A drone's arm is pulled shut by a stud, and this part ties the stud to a pin in the crossbeam. The pull reaches 4.5 kN at peak thrust.

All sizes are from the pin's axis, at mid-length.
- The pin is 16 mm thick and stands between flanges 60 mm apart. Loose spacers, cut to suit, fill what this part leaves.
- The stud points straight away from the pin. Its M8 thread runs from 12 to 30 mm, and a shoulder begins at 32 mm. Turning it sets the pull, and a 4 mm lock nut must fit ahead of the shoulder.
- At right angles to the stud, the pin has a flat seat 7 mm from its axis and 6.2 mm wide. The part must hold the pin endwise there.

It swings with the stud, up to 85 degrees, and 20 mm round the axis are free beside the stud. It gets wet. Quantity: 1,200 a year.

The part is a short eye with the stud's thread in its nose. It is milled from 7075 and is 20 mm wide. Bare 7075 corrodes in the wet against the steel pin and stud, so it is anodised.

The bore is reamed to 16 mm, with 5 mm of wall round it. The side with the set screw's hole offers 75 mm², so its half of the pull gives 30 MPa.

The nose ends 24 mm from the axis. The stud then engages over 12 mm, or 1.5 diameters, and 8 mm remain before its shoulder, 6 mm of them threaded, for the 4 mm lock nut. The flanks taper to 14 mm at the nose.

An M5 thread goes through the side wall, square to the stud. A 6 mm set screw with a locking patch reaches the pin's flat and ends flush with the outside. It stands 1 mm deep in the seat, so the pin can't slide out even if the screw loses its grip on the flat. The patch is needed, since one and a quarter turns back would free the pin.

The model, in OpenSCAD:

```openscad
// Latch eye.

$fn = 96;

LATCH_PIN_D = 16;
// the stud screws into an eye, so that no hole weakens the crossbeam's pin
EYE_R = 13;
EYE_W = 20;
EYE_NOSE = 24;
EYE_NECK = 7;
EYE_SCREW = 5;
STUD_M = 8;
LEAD_IN = 0.5;

BACK_R = EYE_R - 0.1;
NOSE_R = 1;
taper = atan((EYE_R - EYE_NECK) / (EYE_NOSE - EYE_R / 2));  // slope of the flanks
eps = 0.5;

module outline() {
    hull() {
        for (side = [-1, 1]) {
            translate([BACK_R - EYE_R, side * (EYE_R - BACK_R)])
                circle(BACK_R);
            translate([EYE_NOSE - NOSE_R, side * (EYE_NECK - NOSE_R / tan(45 + taper / 2))])
                circle(NOSE_R);
        }
        translate([EYE_R / 2 - EYE_R * tan(taper / 2), 0])
            circle(EYE_R);
    }
}

// The pin's bore, with a lead-in at both ends.
module eye_bore() {
    mouth_r = LATCH_PIN_D / 2 + LEAD_IN + eps;
    cylinder(h = EYE_W + 2 * eps, d = LATCH_PIN_D, center = true);
    for (end = [0, 1])
        mirror([0, 0, end])
            translate([0, 0, EYE_W / 2 + eps - mouth_r])
                cylinder(h = mouth_r, r1 = 0, r2 = mouth_r);
}

// Threaded holes for the stud and the screw, from the bore outwards.
module eye_threads() {
    rotate([0, 90, 0])
        cylinder(h = EYE_NOSE + eps, d = STUD_M);
    rotate([90, 0, 0])
        cylinder(h = EYE_R + eps, d = EYE_SCREW);
}

module eye() {
    difference() {
        linear_extrude(height = EYE_W, center = true)
            outline();
        eye_bore();
        eye_threads();
    }
}

eye();
```
